When a pool robot is lifted out, the water in its bin has to run off through the floor. While it cleans, the same openings must stay shut. This part is the valve.

Datum: centre of the openings, on the underside of the floor.
- Openings: five in a row, each 8.8 × 14 mm, at 11.8 mm pitch along the row.
- The floor is 2.8 mm thick, of ABS. Three plain Ø3.2 mm holes pass through it, 12.5 mm inboard of the row's centre line, at 0 and ±24 mm along it.
- Pump suction acts upward in use; the water's weight acts downward during lifting.
- The pool floor is 14 mm below.
- Chlorinated water and sun. No tools for fitting.
- 100,000 a year.

One soft piece can be seal, hinge and fastener together. I press it from silicone, which stays flexible in chlorinated water.

The sheet is 64 × 28 mm and 1.5 mm thick. It overlaps the row of openings by 4 mm at both ends and along the free edge. Suction pulls it against the floor, and the narrow openings keep it from being drawn in. Water from above bends it down along its inboard edge.

Three tails stand near that edge. Each fills its Ø3.2 mm hole for the 2.8 mm of the floor, then widens to a Ø4.2 mm barb. A thin end, which tapers from 2.2 to 1.4 mm across, goes through first and is there for the fitter to pull. The barb tapers toward it, so it squeezes through and springs out behind the floor.

The tails stand 25 mm off the sheet, so that they can be fitted by hand. When the barb meets its hole, 18 mm shows above the floor to hold. Tails of 8 mm would show only 1.3 mm.

The barbs are soft enough to strip from the mould without slides.

CAD program (OpenSCAD, mm):

```openscad
// Drain flap. The origin is the middle of the sheet's lower face, 1.5 mm below the brief's datum and 3 mm inboard of it; z points up and y outboard.

$fn = 96;
eps = 0.01;

WALL = 2.8;
DRAFT = 1;
DRAIN_L = 56;
DRAIN_TAIL_Y = 97.5;
DRAIN_TAILS = [-24, 0, 24];
DRAIN_T = 1.5;
// the tails are pulled through plain holes by hand, and 18 mm shows as the barb meets its hole
TAIL_D = 3.2;
TAIL_BARB = 4.2;
TAIL_L = 25;

function lean(height, draft = DRAFT) = abs(height) * tan(draft);

module cut_sheet(length, width, thickness, r = 3) {
    linear_extrude(thickness)
        offset(r)
            square([length - 2 * r, width - 2 * r], center = true);
}

DRAIN_FLAP = [DRAIN_L + 8, 28];
DRAIN_FLAP_Y = 107;

// It is pulled through the floor until its barb springs out behind it.
module flap_tail() {
    barb_l = 2;
    pull_d = 2.2;
    rotate_extrude()
        polygon([
            [0, -eps],
            [TAIL_D / 2, -eps],
            [TAIL_D / 2, WALL],
            [TAIL_BARB / 2, WALL],
            [TAIL_BARB / 2 - lean(barb_l, 25), WALL + barb_l],
            [pull_d / 2 - lean(barb_l), WALL + barb_l],
            [pull_d / 2 - lean(TAIL_L - WALL), TAIL_L],
            [0, TAIL_L]
        ]);
}

union() {
    cut_sheet(DRAIN_FLAP[0], DRAIN_FLAP[1], DRAIN_T);
    for (x = DRAIN_TAILS)
        translate([x, DRAIN_TAIL_Y - DRAIN_FLAP_Y, DRAIN_T])
            flap_tail();
}
```
